This gear turns a robot's column by rolling round a fixed, hardened ring of module 4 with 95 teeth and 20° pressure angle, at 228 mm centres, and passes 400 N m at peak in both directions. It sits on a gearbox shaft with ISO 14 splines, 8 x 32 x 38 mm with 6 mm wide ribs, which stands 29 mm out from its shoulder; the ring's teeth lie between 4 and 34 mm from that shoulder, and an M12 thread in the shaft's end is free for holding the gear on. The mesh is greased and set to 0.1 mm of backlash, and 60 gears are needed a year.

The centres fix the tooth count: 2 x 228 / 4 - 95 = 19, for a ratio of 5.

I make the gear 30 mm long, 1 mm longer than the shaft, so that a plate under the M12 screw clamps the gear and not the shaft's end. Of that length 26 mm meets the ring. The tangential tooth force is 400 / 0.038 = 10.5 kN, and by Lewis the root sees 10,500 / (26 x 4 x 0.314), about 320 MPa. That rules out mild steel. I use 42CrMo4 with induction-hardened teeth.

The splines carry the reversing torque at about 33 MPa on their flanks, where a single key would take it all on one side. From their grooves to the tooth roots 14 mm of steel remains. The blank is turned, broached and hobbed, and the bore is ground after hardening. A 0.8 mm lead-in helps it onto the shaft.

CAD program (CadQuery, mm):

```python
"""Pinion. Its face at z = 30 lies against the shaft's shoulder, and the plate under the M12 screw bears on z = 0."""

import math
import cadquery as cq


def polar(r, angle):
    return r * math.cos(math.radians(angle)), r * math.sin(math.radians(angle))


LEAD_IN = 0.8
MODULE = 4
PINION_TEETH = 19
BACKLASH = 0.1
PINION_L = 30
SPLINES, PINION_BORE, SPLINE_D, SPLINE_W, SPLINE_R = 8, 32, 38, 6, 0.4  # ISO 14, 8 x 32 x 38


def gear_outline(teeth):
    """Involute teeth, 20 degrees, the first on +x."""
    pitch_r = MODULE * teeth / 2
    base, root, tip = pitch_r * math.cos(math.radians(20)), pitch_r - 1.25 * MODULE, pitch_r + MODULE

    def half_angle(r):
        pressure = math.acos(min(base / r, 1))
        return math.degrees((math.pi * MODULE - BACKLASH) / 4 / pitch_r + math.tan(math.radians(20)) - math.radians(20) - math.tan(pressure) + pressure)

    step = 360 / teeth
    radii = [base + (tip - base) * (k / 6) ** 1.5 for k in range(7)]
    blend = MODULE / 2  # the fillet that the hob leaves under the base circle
    flank, foot = half_angle(base), half_angle(base) + math.degrees(math.asin(blend / (root + blend)))
    heel = math.sqrt((root + blend) ** 2 - blend ** 2)

    outline = cq.Workplane("XY").moveTo(*polar(root, -foot))
    for k in range(teeth):
        mid = step * k
        rising = [polar(r, mid - half_angle(r)) for r in radii]
        falling = [polar(r, mid + half_angle(r)) for r in reversed(radii)]
        outline = (
            outline.radiusArc(polar(heel, mid - flank), blend)
            .lineTo(*rising[0])
            .spline(rising[1:], includeCurrent=True)
            .threePointArc(polar(tip, mid), falling[0])
            .spline(falling[1:], includeCurrent=True)
            .lineTo(*polar(heel, mid + flank))
            .radiusArc(polar(root, mid + foot), blend)
            .threePointArc(polar(root, mid + step / 2), polar(root, mid + step - foot))
        )
    return outline.close()


pinion = (
    gear_outline(PINION_TEETH)
    .extrude(PINION_L)
    .faces(">Z")
    .workplane(origin=(0, 0, PINION_L))
    .hole(PINION_BORE)
    .edges(cq.selectors.NearestToPointSelector((0, 0, PINION_L)))
    .chamfer(LEAD_IN)
)

# The grooves of the pinion's bore, two opposite ones at a time
groove = (
    cq.Workplane("XY")
    .box(SPLINE_D, SPLINE_W, PINION_L, centered=(True, True, False))
    .edges("|Z")
    .fillet(SPLINE_R)
)
for k in range(SPLINES // 2):
    pinion = pinion.cut(groove.rotate((0, 0, 0), (0, 0, 1), 360 * k / SPLINES))

result = pinion
```
